- Keeps spray out where a drone's arm passes through the wall of its cover. All sizes are from the arm's axis and from the aircraft's centre.
- The arm is a 40 mm round tube.
- The cover drops on from above. Its wall crosses the arm 153 to 159 mm out, in a notch 48 mm wide with a round crown centred on the arm.
- The floor plate lies 26 mm below the axis and ends 154 mm out.
- An arm clamp ends at 136 mm and a post starts at 167 mm.
- No load but its own squeeze. Rain, cleaning fluid and IP55.
- 240 a year.

The gap between tube and notch is only 4 mm, and the cover's position varies, so something soft has to fill it. Closed-cell EPDM foam doesn't soak up water and can be cut from 20 mm sheet without a mould.

The ring is 50 mm outside and 37.5 mm inside. That makes its wall 6.25 mm, which the notch squeezes by about a third. The small bore grips the tube, so the boot needs no glue.

Below the axis the notch has straight sides, so the ring runs on into a square foot, 50 mm wide. It reaches 27.5 mm down and presses 1.5 mm into the floor plate. At 20 mm along the arm, the boot covers the leaning wall with room on both sides and still fits between clamp and post.

The part in build123d (millimetres):

```python
"""Arm boot.

Z runs outward along the arm's axis from the boot's inner face, which sits 145 mm from the aircraft's centre. X points down.
"""

from build123d import *

SOFT_GRIP = 2.5
ARM_D = 40
BOOT_D = 50
BOOT_T = 20
BOOT_FOOT = 27.5


def about_x(half):
    """A whole outline from its half on one side of the first axis."""
    return [*half, *((x, -y, *r) for x, y, *r in reversed(half))]


def outline(corners, plane=Plane.XY):
    """A sketch through corners (x, y) or (x, y, radius)."""
    with BuildSketch(plane) as sketch:
        Polygon(*(corner[:2] for corner in corners), align=None)
        for x, y, radius in (corner for corner in corners if len(corner) == 3):
            fillet(sketch.vertices().sort_by_distance((x, y, 0))[0], radius)
    return sketch.sketch


with BuildPart() as boot:
    with BuildSketch():
        Circle(BOOT_D / 2)
        add(outline(about_x([(BOOT_FOOT, BOOT_D / 2, 1), (0, BOOT_D / 2)])))
        Circle((ARM_D - SOFT_GRIP) / 2, mode=Mode.SUBTRACT)
    extrude(amount=BOOT_T)

result = boot.part
```
